- Ties a robot's printed neck block to its printed chest frame.
- Datum: the rod's lower seat at z 0, on the neck's upright axis; the upper seat is at z 60, mm.
- Each seat is a printed floor 3 mm thick, with an M3 × 12 screw through it into the rod's end. Both screws are tightened from outside, with nothing to hold the rod.
- The frame surrounds it up to z 57 with a hexagonal socket, 6.3 across flats. The neck block continues the same socket from z 57.3.
- The rod carries the head and neck, about 10 N, and the pull of the screws. The frame's tenon, which surrounds its upper part, takes twisting and sideways loads.
- Screws may be undone several times for repairs.
- Dry indoor air; 5 a year.

The screws have to be undone and refitted, and threads cut in printed plastic would wear. A metal bar gives them lasting threads and also sets the distance between the two floors. Each floor is gripped between a screw head and the end of the bar.

I use 6 mm hexagonal bar in 6061-T6. It slides into the 6.3 mm socket with 0.3 mm of play, and its flats stop it from turning while a screw is tightened. Round bar would need a pin or a flat for that. The load of 10 N is trivial for this section.

The bar is sawn to 60 mm and tapped M3 in both ends. A screw reaches 12 − 3 = 9 mm into it, three times its diameter, which is ample in aluminium. The thread is 11 mm deep and the drilled hole 13 mm, so the screw clamps before it reaches the bottom.

The model, in CadQuery:

```python
"""Neck rod."""

import math

import cadquery as cq

ROD_AF = 6
ROD_THREAD = 11
NECK_ROD = 60

length = NECK_ROD

rod = (
    cq.Workplane("XY")
    .polygon(6, ROD_AF / math.cos(math.pi / 6))
    .extrude(length)
    .faces(">Z")
    .workplane()
    .cboreHole(2.5, 3, ROD_THREAD, depth=ROD_THREAD + 2)
    .faces("<Z")
    .workplane()
    .cboreHole(2.5, 3, ROD_THREAD, depth=ROD_THREAD + 2)
)

result = rod
```
